Pressing a hob knob must open a safety valve deep inside the tap, through the middle of the rotary plug. This rod passes the movement on. Heights are from the top of the valve's disc when shut.

- Spindle: its flat end stands 23.4 mm up at off, 21.7 mm up with the tap on and the knob released, and 18.9 mm up when fully pressed.
- Disc: lifted off its seat by 2 mm at full press, and never touched while the knob is released.
- Plug: a 3.2 mm hole and an O-ring for a 3 mm rod, which must slide through without damage to the ring.
- Return spring: 6.5 mm outside, 5.1 mm inside, in a 7.4 mm pocket. Its upper end is 22.4 mm up at off and must push the rod back against the spindle.
- Load: 100 N when a knob is pressed hard.
- Lubricated, in gas; 240,000 a year.

The rod is a pin with a flat head, which is a header's everyday work. It is cold headed from 3 mm brass C260 wire in two blows, with no chips. The head is 6.5 mm across and 1 mm thick. It takes up 4.7 mm of wire, about 1.6 diameters, which can be upset without buckling.

The length follows from the strokes. At 20.9 mm the tip stands 2.5 mm above the shut disc at off and 0.8 mm above it with the tap on, so a released knob cannot hold the valve open. The full 4.5 mm press then pushes the disc down by 2 mm.

The head covers the whole end of the spring and clears its pocket by 0.45 mm all round. The tip tapers to 2.4 mm, so it enters the O-ring without cutting it. Even there, 100 N makes only 22 MPa.

The part in CadQuery (millimetres):

```python
"""Push rod, drawn at off. The top of the shut disc is at z = 26.5 (SEAT_Z), not at z = 0."""

import cadquery as cq

SEAT_Z = 26.5
POCKET_Z = 38.4
STROKE = 4.5
DISC_LIFT = 2
SPRING_Z = POCKET_Z + 0.5
SPRING_L = 10
SPRING_D = 6.5
ROD_D, ROD_HEAD, ROD_TIP = 3, 1, SEAT_Z + STROKE - DISC_LIFT
SPINDLE_LOW = SPRING_Z + SPRING_L + ROD_HEAD


def push_rod_profile():
    r, head, z, edge = ROD_D / 2, SPRING_D / 2, SPRING_Z + SPRING_L, 0.15
    return [
        (0, ROD_TIP),
        (r - 0.3, ROD_TIP),
        (r, ROD_TIP + 0.8),
        (r, z - edge),
        (r + edge, z),
        (head - edge, z),
        (head, z + edge),
        (head, SPINDLE_LOW - edge),
        (head - edge, SPINDLE_LOW),
        (0, SPINDLE_LOW),
    ]


profile = push_rod_profile()

result = (
    cq.Workplane("XZ")
    .polyline(profile)
    .close()
    .revolve(360, (0, 0, 0), (0, 1, 0))
)
```
